Each guide rail of a linear module is held to its aluminium beam by fifteen M4 screws at 60 mm pitch, and this part is what they pull against. It sits in a slot that runs the beam's 890 mm and is open at both ends during assembly: a 4.6 mm opening through a 2 mm lip, then a room 9 wide and 6 deep, with the screws' tips 6.8 mm below the rail's seat. A passing guide block can pull one screw with 1.5 kN; the place is dry, and 1,200 are needed a year.

One long strip replaces fifteen loose nuts: it slides in once, and when one screw has found its thread the others line up.

Bright steel flat of 8 × 4 mm needs only sawing to 880 mm, drilling and tapping in a jig. At 8 mm it runs freely in the 9 mm room and bears 1.3 mm under the lip on each side of the opening, inside its rounded edge.

The 4 mm thickness is all thread. At 1.5 kN that is 1,500 / (π × 4 × 4) = 30 MPa of shear, easy for S235. The screws come through by 0.8 mm and still end 1.2 mm above the slot's floor. Zinc plating keeps rust away.

The model, in OpenSCAD:

```openscad
// Nut strip. Its top lies on z = 0, which is 2 mm below the rail's seat.

$fn = 96;

RAIL_L = 880;
RAIL_PITCH = 60;
RAIL_HOLES = 15;
NUT_STRIP_W = 8;
NUT_STRIP_T = 4;
RAIL_XS = [for (k = [0 : RAIL_HOLES - 1]) (k - (RAIL_HOLES - 1) / 2) * RAIL_PITCH];
eps = 0.01;

module drilled(d, depth) {
    translate([0, 0, -depth - eps])
        cylinder(d = d, h = depth + 2 * eps);
}

difference() {
    translate([-RAIL_L / 2, -NUT_STRIP_W / 2, -NUT_STRIP_T])
        cube([RAIL_L, NUT_STRIP_W, NUT_STRIP_T]);
    for (x = RAIL_XS)
        translate([x, 0, 0])
            drilled(4, NUT_STRIP_T);
}
```
